The turning head of a greeter robot needs a bearing housing, 150 a year. It stands on a 4 mm steel plate with a 34 mm hole on the neck axis, four 4.5 mm holes on a 47 mm circle at 45 degrees, and two 4.1 mm dowel holes on the same circle, fore and aft. Two sealed 6805 bearings (25 × 37 × 7) carry the hollow neck shaft. An encoder 56 mm across and 6 mm thick sits on top, with two M3 screws 47 mm apart. The head's socket begins 55 mm above the plate, and a motor's flat face stands 29 mm from the axis. A gear drive relies on this axis staying in place. At worst somebody pushes the head with 33 N, 200 mm above the plate.

The motor's face sets the diameter: 56 mm leaves 1 mm beside it and matches the encoder. Under the head's socket there is room for 49 mm below the encoder, and I use 42. That puts the bearings' centres 35 mm apart, and the push loads the upper one with about 33 × 197/35 = 186 N, light duty for a 6805.

I turn it from 6061 bar. A seat of 36.99 mm at each end, 7 mm deep, holds an outer ring by a light press, and the 34 mm bore between them leaves a shoulder for each.

Four M4 threads, 10 mm deep, and two dowel holes of 3.97 mm go into the foot. The dowels press into the aluminium and fix the axis on the plate, and with it the gears' centre distance. Two M3 threads in the top hold the encoder. All these holes are blind, so none meets another from the far end.

CAD program (build123d, mm):

```python
"""Neck housing. Two dowels in its foot fix the gears' centre distance."""

import math
from build123d import *

NECK_BEARING = (25, 37)
BEARING_W = 7
SEAT_FIT = 0.01
SLIDE_FIT = 0.04
DOWEL_HOLE = 3.97
DOWEL_DEEP = (7, 8)
NECK_TAPPED = (10, 13)
SENSOR_TAPPED = (8, 10)
NECK_HOUSING = (56, 42)
NECK_PCD = 47
NECK_TOP_D = 30
NECK_ENCODER = (NECK_TOP_D - SLIDE_FIT, NECK_HOUSING[0], NECK_PCD)


def rod(plane, d, z0, z1):
    """A cylinder along a plane's z."""
    return Solid.make_cylinder(d / 2, abs(z1 - z0), plane.offset(min(z0, z1)))


def pair(apart):
    return [(0, way * apart / 2) for way in (1, -1)]


def circle_of(d, count, first=0):
    return [(d / 2 * math.cos(a), d / 2 * math.sin(a)) for a in (math.radians(first + 360 * k / count) for k in range(count))]


def at(plane, x=0, y=0, z=0):
    """A plane moved in its own directions."""
    return Plane(plane.from_local_coords((x, y, z)), x_dir=plane.x_dir, z_dir=plane.z_dir)


def turned(outside, bore=()):
    """A solid about z from the corners (diameter, z) of its outside and its bore, both in the order of z."""
    return Solid.revolve(Face(Wire.make_polygon([(d / 2, 0, z) for d, z in [*outside, *bore[::-1]]])), 360, Axis.Z)


NECK_SEAT = NECK_BEARING[1] - SEAT_FIT


def encoder_threads(encoder, z):
    """Two blind M3 holes in a housing's end."""
    return [rod(at(Plane.XY, x, y), d, z - deep, z) for x, y in pair(encoder[2]) for d, deep in zip((3, 2.5), SENSOR_TAPPED)]


NECK_OUTSIDE = [(NECK_HOUSING[0] - 1, 0), (NECK_HOUSING[0], 0.5), (NECK_HOUSING[0], NECK_HOUSING[1] - 1), (NECK_HOUSING[0] - 2, NECK_HOUSING[1])]
NECK_SEATS = [(NECK_SEAT + 1, 0), (NECK_SEAT, 0.5), (NECK_SEAT, BEARING_W), (NECK_BEARING[1] - 3, BEARING_W), (NECK_BEARING[1] - 3, NECK_HOUSING[1] - BEARING_W),
              (NECK_SEAT, NECK_HOUSING[1] - BEARING_W), (NECK_SEAT, NECK_HOUSING[1] - 0.5), (NECK_SEAT + 1, NECK_HOUSING[1])]

with BuildPart() as housing:
    add(turned(NECK_OUTSIDE, NECK_SEATS))
    with Locations([Plane((x, y, 0), z_dir=(0, 0, -1)) for x, y in circle_of(NECK_PCD, 4, 45)]):
        Hole(4 / 2, NECK_TAPPED[0])
        Hole(3.3 / 2, NECK_TAPPED[1])
    with Locations([Plane((x, y, 0), z_dir=(0, 0, -1)) for x, y in pair(NECK_PCD)]):
        Hole(DOWEL_HOLE / 2, DOWEL_DEEP[0])
        Hole(3.8 / 2, DOWEL_DEEP[1])
    add(encoder_threads(NECK_ENCODER, NECK_HOUSING[1]), mode=Mode.SUBTRACT)

result = housing.part
```
